Please design the sliding catch of a server bezel, with its push button.

Datum: the key lock's axis, chassis front at z = 0; x toward the rack's centre, z toward the aisle. The server's ear begins at x −9.5 and reaches z 9.3. Its slot takes a catch 15 mm wide, with the retaining edge at z 7.5. At least 3.5 mm must engage; closing the bezel must push the catch in, and 4.5 mm of travel must free it.

It runs between a cover floor at z 1.4 and a housing floor at z 15.5, in guides 21 mm wide at z 7.5. The housing's slot for the button is 14.4 mm wide, its outer stop at x −16.4; the finger's notch there has its floor at z 17.5.

Keep clear of the lock's 12 mm barrel (down to z 8), of its 14 mm nut (z 13.5 to 15.5) and of the cam, which sweeps 8 mm radius at z 5 to 6.2 with a screw head down to 3.4. Locked, the cam points at the ear and must block the slide against 100 N.

The return spring (4.5 mm outside, 3.5 inside, 16.5 long when free) acts along z 7.5 from x 11 to a seat at x 23 with a 3.3 mm hole. A tug puts 200 N on the catch. 200,000 a year.

One piece has to be catch, button, spring guide and lock abutment, and must wear well: die-cast zinc, tumbled and plated in black nickel.

The nose reaches 3.8 mm into the ear. Its holding face is square to the pull, so a tug does not retract it; at its root, 15 × 5.4 mm, 200 N gives about 10 MPa. A 37° ramp behind turns the closing push into travel. The sides narrow to 12 mm at the tip, to find the slot.

The body is a frame 20.6 mm wide, with cheeks 1.6 mm thick at z 7.5, open in the middle for barrel and nut. Below lies a tray in which the cam turns; locked, the cam stands about 0.3 mm from the wall behind the nose. Between nose and button arms the frame leaves z 7.5 to 10 free for the ear.

The button is 14 mm wide and stands 6 mm above the notch. A 3 mm rod, 18 mm long, guides the spring and enters the seat's hole before the spring is pressed. The die parts at the holding face.

The model, in OpenSCAD:

```openscad
// Latch slider.

$fn = 96;

RIM = 9.5;
DRAFT = 1;
CORE_DRAFT = 2;
ROOT_R = 0.5;
SKIN = 1.6;
PLAY = 0.2;
EAR_X = 212.5;
NOSE_W = 15;
NOSE_REACH = 3.8;
NOSE_TOP = 7.5;
NOSE_LAND = 0.4;
NOSE_TAPER = 1.5;  // the nose narrows on each side
RAMP = 37;         // its ramp's angle to the way of closing
LOCK_X = -203;
CAM_R = 8;
CAM_GAP = 0.4;
POCKET_FLOOR = 18;
FLOOR_T = 2.5;
LATCH_WALL = 1.4;
BUTTON_X = -16.5;
BUTTON_W = 14;
BUTTON_T = 2.8;
BUTTON_TOP = 23.5;
SLIDER_W = 20.6;
SLIDER_TAIL = 11;
TRAY_FLOOR = 1;
ROD_D = 3;
ROD_L = 18;
FLOOR_BACK = POCKET_FLOOR - FLOOR_T;
SOLE = LATCH_WALL + PLAY;
FRONT = -EAR_X - LOCK_X;  // the latch's side toward the ear

eps = 0.001;

// A rectangle along x, with two round corners at its end.
module strip(start, end, width, radius) {
    hull() {
        translate([start, -width / 2])
            square([end - radius - start, width]);
        for (side = [-1, 1])
            translate([end - radius, side * (width / 2 - radius)])
                circle(radius);
    }
}

// A convex outline drawn up or down from z, narrowing by the draft angle.
// Its far edges can be rounded; its near end reaches eps beyond z.
module drafted(z, height, draft, fillet = 0) {
    dir = sign(height);
    depth = abs(height) - fillet;
    inset = depth * tan(draft) + fillet / cos(draft);
    steps = fillet > 0 ? 16 : 1;

    module layer(d, shrink)
        translate([0, 0, z + dir * d - (dir > 0 ? eps : 0)])
            linear_extrude(eps)
                offset(delta = -shrink)
                    children();

    hull() {
        layer(0, 0) children();
        for (i = [(fillet > 0 ? 0 : 1) : steps]) {
            a = draft + (90 - draft) * i / steps;
            layer(depth + fillet * sin(a), inset - fillet * cos(a)) children();
        }
    }
}

// An outline in x and z, spread to both sides of the slider.
module side_profile(points) {
    rotate([90, 0, 0])
        linear_extrude(2 * SLIDER_W, center = true)
            polygon(points);
}

// The room that the slider leaves for the rack ear.
module under_arms() {
    top = RIM + 0.5;
    side_profile([
        [FRONT, NOSE_TOP - 2 * eps],
        [FRONT, NOSE_TOP],
        [FRONT - 0.1, top],
        [BUTTON_X - 5, top],
        [BUTTON_X - 5, NOSE_TOP - 2 * eps]
    ]);
}

// The room between the slider's cheeks, for the lock and its nut.
module slider_window() {
    height = BUTTON_TOP - NOSE_TOP;
    grow = height * tan(DRAFT);  // the window is widest at the top
    drafted(BUTTON_TOP, -height, DRAFT)
        strip(
            BUTTON_X + BUTTON_T - grow,
            SLIDER_TAIL - SKIN + grow,
            SLIDER_W - 2 * SKIN + 2 * grow,
            1 + grow
        );
}

// The room in which the cam turns; locked, the cam bars its wall behind the nose.
module slider_tray() {
    drafted(NOSE_TOP, SOLE + TRAY_FLOOR - NOSE_TOP, CORE_DRAFT, ROOT_R)
        strip(-CAM_R - CAM_GAP, SLIDER_TAIL - SKIN, SLIDER_W - 2 * SKIN, 1);
}

tip = FRONT - NOSE_REACH;
half = NOSE_W / 2;

// a square holding face over a ramp; the tapered sides lift the bezel's end into the ear's slot
module tongue() {
    drafted(NOSE_TOP, -NOSE_TOP, DRAFT)
        polygon([
            [tip, NOSE_TAPER - half],
            [FRONT - ROOT_R, -half],
            [0, -half],
            [0, half],
            [FRONT - ROOT_R, half],
            [tip, half - NOSE_TAPER]
        ]);
}

module shoulders() {
    drafted(NOSE_TOP, -NOSE_TOP, DRAFT)
        translate([FRONT, -SLIDER_W])
            square([SLIDER_TAIL + 1 - FRONT, 2 * SLIDER_W]);
}

lean = tan(CORE_DRAFT);
slope = tan(RAMP);
land = NOSE_LAND * slope / (slope - lean);  // height of the nose's blunt end, between holding face and ramp

module side_view() {
    side_profile([
        [tip, NOSE_TOP],
        [tip + land * lean, NOSE_TOP - land],
        [tip + (NOSE_TOP - NOSE_LAND) * slope, 0],
        [SLIDER_TAIL + 1, 0],
        [SLIDER_TAIL + 1, NOSE_TOP]
    ]);
}

module nose() {
    intersection() {
        drafted(NOSE_TOP, SOLE - NOSE_TOP, CORE_DRAFT, ROOT_R)
            strip(tip - 1, SLIDER_TAIL, SLIDER_W, 1);
        union() {
            tongue();
            shoulders();
        }
        side_view();
    }
}

// The window gives the button its drafted inner face.
module button() {
    round_z = BUTTON_TOP - BUTTON_T;
    round_y = BUTTON_W / 2 - (round_z - NOSE_TOP) * tan(DRAFT) - BUTTON_T / cos(DRAFT);
    above = BUTTON_TOP + 1;
    intersection() {
        translate([BUTTON_X - 1, 0, 0])
            rotate([90, 0, 90])
                linear_extrude(BUTTON_T + 2)
                    hull() {
                        translate([-BUTTON_W / 2, NOSE_TOP])
                            square([BUTTON_W, eps]);
                        for (side = [-1, 1])
                            translate([side * round_y, round_z])
                                circle(BUTTON_T);
                    }
        side_profile([
            [BUTTON_X, NOSE_TOP],
            [BUTTON_X + BUTTON_T, NOSE_TOP],
            [BUTTON_X + BUTTON_T, above],
            [BUTTON_X + (above - NOSE_TOP) * tan(DRAFT), above]
        ]);
    }
}

// spring rod
module rod() {
    chamfer = ROD_D / 4;
    translate([SLIDER_TAIL - 1, 0, NOSE_TOP])
        rotate([0, 90, 0])
            rotate_extrude()
                polygon([
                    [0, 0],
                    [ROD_D / 2, 0],
                    [ROD_D / 2, ROD_L + 1 - chamfer],
                    [ROD_D / 2 - chamfer, ROD_L + 1],
                    [0, ROD_L + 1]
                ]);
}

module slider() {
    difference() {
        union() {
            difference() {
                union() {
                    drafted(NOSE_TOP, FLOOR_BACK - PLAY - NOSE_TOP, DRAFT)
                        strip(BUTTON_X, SLIDER_TAIL, SLIDER_W, 1);
                    button();
                }
                slider_window();
                under_arms();
            }
            nose();
        }
        slider_tray();
    }
    rod();
}

slider();
```
